Design the belly cover of a drone's hub. Heights are from the ground, places from the hub's axis. It hangs from a plate whose underside is at 359, on five M3 nuts at radius 99, at 30°, 150°, 210°, 270° and 330° (270° is the nose), inside a 220 mm opening in the upper cover. Two leg bars, 16 mm wide, cross it 65 mm ahead and behind, from 338 to 346 high, each with posts up to the plate at 36 mm either side, and a 4 mm key hole below each of the two clamp bolts that it covers. A 90 x 110 mm circuit board comes out downward at the centre, above a 107 mm wide tray whose top is at 338. A 12 mm push button sits 84 mm ahead, a 16 x 6 mm socket 98 mm behind. Keys must reach 24 M3 clamp bolts and six M4 pin screws from below, and the hub needs cooling air. Dry weather; 100 a year.

Nearly everything under the hub passes through this cover, so it is mostly openings held together by a 2 mm skin. Sintered PA12 makes them all in one build, and paint matches it to the upper cover.

The central window is 102 x 114 mm, so the board comes out with the cover in place. Side skirts 2 mm thick reach down to 0.5 mm above the tray and close the gap there, but for 9 mm between each end and the leg bar. The leg bars lie in channels 17 mm wide, 0.5 mm clear each side.

Holes of 7 mm over the clamp bolts and 8.6 mm over the pin screws let one arm be freed without removing the cover. The button gets a 4 mm thick seat, set back into the belly. Eight slots, 44 x 3 mm, admit air. The five screw bosses are 10 mm across, with the heads sunk to leave 2.5 mm under them.

CAD program (CadQuery, mm):

```python
"""Lower shell."""

import math
import cadquery as cq

CLEAR = {2: 2.4, 2.5: 2.9, 3: 3.4, 4: 4.5, 5: 5.5}  # clearance holes
ARM_ANGLES = (300, 0, 60, 120, 180, 240)
BAYS = (30, 90, 150, 210, 270, 330)  # between the arms
ARM_Z = 380.5  # the arm's axis in the middle of its clamp
CLAMP_R = 92
CLAMP_H = 19.5
CLAMP_BOLTS = [(x, y) for x in (-7, 7) for y in (-20.5, 20.5)]  # pass both plates and draw the halves shut on the sleeve
CLAMP_PIN_X = 7
HUB_TOP, HUB_WALL = 451, 2
HUB_ARCS = ((170, 37), (62, 70), (28, 160), (130, 180))
SEAM = 0.5
BELLY_R = 110
SHELL_SCREW_R, SHELL_BOSS_D, SHELL_GRIP = 99, 10, 2.5
PLATE_T = 2
LOWER_Z = ARM_Z - CLAMP_H - PLATE_T
WINDOW = (102, 114)  # the power board comes out here
GIMBAL_SOCKET = dict(y=98, size=(16, 6))  # in the lower plate, behind the tray
BUTTON_AT, BUTTON_Z, BUTTON_HOLE, BUTTON_PANEL = (0, -84), 348.5, 12.2, 4
YOKE_Y = 65
YOKE_W = 16
YOKE_T = 8
YOKE_BOLT_X = 36
YOKE_POST_W = 10
YOKE_POST_H = 13
YOKE_Z = LOWER_Z - YOKE_POST_H - YOKE_T
TRAY_SIZE = (107, 138, 39)
TRAY_Z = YOKE_Z - TRAY_SIZE[2]


def polar(radius, angle):
    return radius * math.cos(math.radians(angle)), radius * math.sin(math.radians(angle))


def spun(point, angle):
    c, s = polar(1, angle)
    return point[0] * c - point[1] * s, point[0] * s + point[1] * c


def level(z):
    """A horizontal workplane at height z."""
    return cq.Workplane("XY", origin=(0, 0, z))


def bore(body, places, d, z0, z1):
    """Cuts upright holes in the body."""
    return body.cut(level(z0).pushPoints(places).circle(d / 2).extrude(z1 - z0))


CLAMP_HOLES = [spun((CLAMP_R + x, y), a) for a in ARM_ANGLES for x, y in CLAMP_BOLTS]
ARM_PIN_HOLES = [polar(CLAMP_R + CLAMP_PIN_X, a) for a in ARM_ANGLES]
SHELL_HOLES = [polar(SHELL_SCREW_R, a) for a in BAYS if a != 90]  # the gimbal's socket takes the rear bay
YOKE_HOLES = [(x, y) for y in (-YOKE_Y, YOKE_Y) for x in (-YOKE_BOLT_X, YOKE_BOLT_X)]


def hub_body(inset):
    """The solid inside the skin's section, inset below the outside."""
    profile = cq.Workplane("XZ").moveTo(0, HUB_TOP - inset)
    r, z, slope = 0, HUB_TOP, 0
    for radius, end in HUB_ARCS:
        s, c = math.sin(math.radians(slope)), math.cos(math.radians(slope))
        cr, cz, size = r - radius * s, z - radius * c, radius - inset
        s, c = math.sin(math.radians(end)), math.cos(math.radians(end))
        profile = profile.radiusArc((cr + size * s, cz + size * c), size)
        r, z, slope = cr + radius * s, cz + radius * c, end
    return profile.lineTo(0, z + inset).close().revolve(360, (0, 0), (0, 1))


channel, yokes = YOKE_Z + YOKE_T + SEAM, [(0, -YOKE_Y), (0, YOKE_Y)]
bosses = (
    level(LOWER_Z).pushPoints(SHELL_HOLES).circle(SHELL_BOSS_D / 2).extrude(-20)
    .union(level(BUTTON_Z + BUTTON_PANEL).center(*BUTTON_AT).circle(10.5).extrude(-10))
    .union(
        level(YOKE_Z).pushPoints(yokes)
        .rect(2 * BELLY_R, YOKE_W + 3 * HUB_WALL)
        .extrude(channel + HUB_WALL - YOKE_Z)
    )
    .intersect(hub_body(HUB_WALL / 2))
)

shell = (
    hub_body(0)
    .cut(hub_body(HUB_WALL))
    .intersect(level(LOWER_Z).circle(BELLY_R - SEAM).extrude(-30))
    .union(bosses)
)
# skirts that close most of the gap over the tray
shell = shell.union(
    level(YOKE_Z + SEAM).rect(WINDOW[0] + 2 * HUB_WALL, WINDOW[1] - 18).extrude(YOKE_T)
)
# channels for the yokes
shell = shell.cut(
    level(YOKE_Z).pushPoints(yokes).rect(2 * BELLY_R, YOKE_W + 2 * SEAM).extrude(channel - YOKE_Z)
)

depth = LOWER_Z - TRAY_Z
shell = shell.cut(level(TRAY_Z).rect(*WINDOW).extrude(depth).edges("|Z").fillet(8))
play = 1.4
shell = shell.cut(
    level(TRAY_Z).center(0, GIMBAL_SOCKET["y"])
    .rect(*[v + play for v in GIMBAL_SOCKET["size"]])
    .extrude(depth)
    .edges("|Z").fillet(play)
)
shell = shell.cut(
    level(TRAY_Z)
    .pushPoints([(x, y - math.copysign(HUB_WALL, y)) for x, y in YOKE_HOLES])
    .rect(YOKE_POST_W + 7, YOKE_W + 2 * SEAM + 2 * HUB_WALL)
    .extrude(depth)
)
shell = shell.cut(
    level(TRAY_Z)
    .pushPoints([(side * x, -5) for side in (-1, 1) for x in (58, 64, 70, 76)])
    .slot2D(44, 3, 90)  # cooling air
    .extrude(depth)
)

shell = bore(shell, CLAMP_HOLES, 7, TRAY_Z, LOWER_Z)  # a key frees one arm with the shell in place
shell = bore(shell, ARM_PIN_HOLES, 8.6, TRAY_Z, LOWER_Z)
shell = bore(shell, [BUTTON_AT], 16, TRAY_Z, BUTTON_Z)
shell = bore(shell, [BUTTON_AT], BUTTON_HOLE, TRAY_Z, LOWER_Z)
shell = bore(shell, [BUTTON_AT], 19, BUTTON_Z + BUTTON_PANEL, LOWER_Z)
shell = bore(shell, SHELL_HOLES, CLEAR[3], TRAY_Z, LOWER_Z)
shell = bore(shell, SHELL_HOLES, 6.4, TRAY_Z, LOWER_Z - SHELL_GRIP)

result = shell
```
